- Job: front or rear leg of a walking robot, rocked 12° each way about a fixed pivot.
- Datum: the pivot axis. The floor is 34 mm below it; the joint that drives the leg is 41 mm above it.
- At both joints the leg turns on a nylon sleeve of 4.4 mm diameter, in a gap 3.3 mm wide between flat faces.
- The next leg's foot comes within 18 mm of the pivot's vertical, ahead or behind, as this foot swings toward it.
- Load at the foot: 3 N down and 1.5 N of drag on a smooth indoor floor; 18 N fore or aft if it is held at mid swing while the motor stalls.
- It should read as an insect's leg from across a table.
- 80,000 a year, all alike.

A 3 mm plate in a 3.3 mm gap turns freely without flapping, so the leg is laser-cut from 3 mm plywood and painted. But such plywood can come 0.3 mm too thick, and paint adds about 0.1 mm over the two faces: a leg of 3.4 mm would jam. The sheets must therefore be gauged before cutting, and only those of 2.8 to 3.1 mm used; once painted, they leave 0.1 to 0.4 mm of play in the gap. Both holes are 4.7 mm, which gives 0.3 mm of play on the sleeves.

The foot is a half round of 7 mm radius. As the leg rocks, it rolls on the floor, and the pivot's height changes by only 27 × (1 − cos 12°) = 0.6 mm. At full swing its edge reaches 12.6 mm from the pivot's vertical, 5 mm short of its neighbour.

The shank is 14 mm wide, which leaves 4.65 mm of wood on each side of the upper hole. The loads are far too small to decide the width. Looks decide the rest: the leg swells to about 22 mm at the pivot, and above the upper joint a horn sweeps back to a rounded tip.

CAD program (OpenSCAD, mm):

```openscad
// End leg, drawn flat: the pivot is at the origin, x points forward and y up.

$fn = 96;

PLY = 3;
SLEEVE_HOLE = 4.7;
PIVOT_Z = 34;
ROCKER = 41;  // from the pivot to the joint that drives the leg
LEG_W = 14;
KNEE_FRONT = 12.5;
KNEE_FRONT_SPAN = 20;
KNEE_REAR = 9.3;
KNEE_REAR_SPAN = 10.5;
HORN_ROOT = 46.5;
HORN_SHOULDER = 51;
HORN_SHOULDER_R = 7;
HORN_TIP = [-11.3, 56.5];
HORN_TIP_R = 2.3;

eps = 0.01;

// Direction from the centre to where a line from the point touches the circle; turn 1 or -1 picks the side.
function tangent_angle(point, centre, radius, turn) =
    let (away = point - centre)
    atan2(away.y, away.x) + turn * acos(radius / norm(away));

// Points along an arc, both ends included.
function arc(centre, radius, from, to, steps = $fn / 2) =
    [for (i = [0 : steps])
        let (a = from + (to - from) * i / steps)
        centre + radius * [cos(a), sin(a)]];

// Radius of an arc that rises by height over a chord of twice the span.
function bulge_radius(span, height) = (span * span + height * height) / (2 * height);

module leg_outline(foot) {
    half = LEG_W / 2;
    ankle = half - foot;
    shoulder = [half, HORN_SHOULDER];
    root = [-half, HORN_ROOT];
    over = tangent_angle(shoulder, HORN_TIP, HORN_TIP_R, 1);
    under = tangent_angle(root, HORN_TIP, HORN_TIP_R, -1);

    front_r = bulge_radius(KNEE_FRONT_SPAN, KNEE_FRONT - half);
    front_a = asin(KNEE_FRONT_SPAN / front_r);
    rear_r = bulge_radius(KNEE_REAR_SPAN, KNEE_REAR - half);
    rear_a = asin(KNEE_REAR_SPAN / rear_r);

    polygon(concat(
        arc([0, ankle], half, 180, 360),
        arc([KNEE_FRONT - front_r, 0], front_r, -front_a, front_a),
        arc(shoulder - HORN_SHOULDER_R * [1, tan(over / 2)], HORN_SHOULDER_R, 0, over),
        arc(HORN_TIP, HORN_TIP_R, over, under + 360),
        [root],
        arc([rear_r - KNEE_REAR, 0], rear_r, 180 - rear_a, 180 + rear_a)
    ));
}

difference() {
    linear_extrude(PLY)
        leg_outline(PIVOT_Z);
    for (y = [0, ROCKER])
        translate([0, y, -eps])
            cylinder(d = SLEEVE_HOLE, h = PLY + 2 * eps);
}
```
